Three places in a blood tube loader need the same short arm, 900 a year: on a gearmotor, on the rocking bed that it drives, and on a swinging needle holder. It joins an 8 mm shaft, which has a flat 7.5 mm across on the side away from the arm, to a pivot screw with a 6 mm shoulder and an M5 thread 6 mm long, 28.3 mm from the shaft's axis. Peak torque is 1.8 N m in both directions, and at the tightest place its neighbours leave 8.3 mm along the shaft.

At 900 a year and 1.8 N m, a small milled arm does the work. It is aluminium 6061, 8 mm thick, which uses the width available and gives the M5 thread its full 6 mm.

The shape is a plain slot outline, 16 mm wide and 48.3 mm long, so one cutter path makes it. Around the pin's thread 5.5 mm of metal remains. At the reamed 8 mm bore the section modulus is 8 x (16³ - 8³) / (6 x 16) = 299 mm³, so 1.8 N m gives only 6 MPa.

The shaft end of the arm reaches 12 mm beyond the axis. That leaves 8 mm of depth for an M4 set screw, which bears on the flat and also sets the arm's angle. The screw is the weaker link under reversing torque, so it needs thread lock and an endurance test.

CAD program (build123d, mm):

```python
"""Crank. Hangs down from its shaft, whose axis is the y axis; y = 0 is one face."""

import math
from build123d import *

STROKE = 40
ARM = STROKE / math.sqrt(2)  # with this arm, an air cylinder of 40 mm stroke swings the needle holder a quarter turn
CUT = Mode.SUBTRACT
X, Y, Z = Vector(1, 0, 0), Vector(0, 1, 0), Vector(0, 0, 1)
ALONG = {"x": X, "y": Y, "z": Z}


def across(axis, at):
    """The sketch plane across an axis. Its coordinates are (y, z), (x, z) or (x, y)."""
    return {"x": Plane.YZ.offset(at), "y": Plane.XZ.offset(-at), "z": Plane.XY.offset(at)}[axis]


def rounds(axis, start, end, d, centres=((0, 0),), mode=Mode.ADD):
    with BuildSketch(across(axis, start)) as sketch:
        with Locations(*centres):
            Circle(d / 2)
    extrude(sketch.sketch, amount=end - start, dir=ALONG[axis], mode=mode)


def holes(axis, start, end, d, centres=((0, 0),)):
    rounds(axis, start, end, d, centres, CUT)


with BuildPart() as crank:
    with BuildSketch(across("y", 0)):
        with Locations((0, -ARM / 2 + 2)):
            SlotOverall(ARM + 20, 16, rotation=90)
    extrude(amount=8, dir=Y)
    holes("y", 0, 8, 8)  # reamed
    holes("y", 0, 8, 5, [(0, -ARM)])
    holes("z", 0, 12, 4, [(0, 4)])

result = crank.part
```
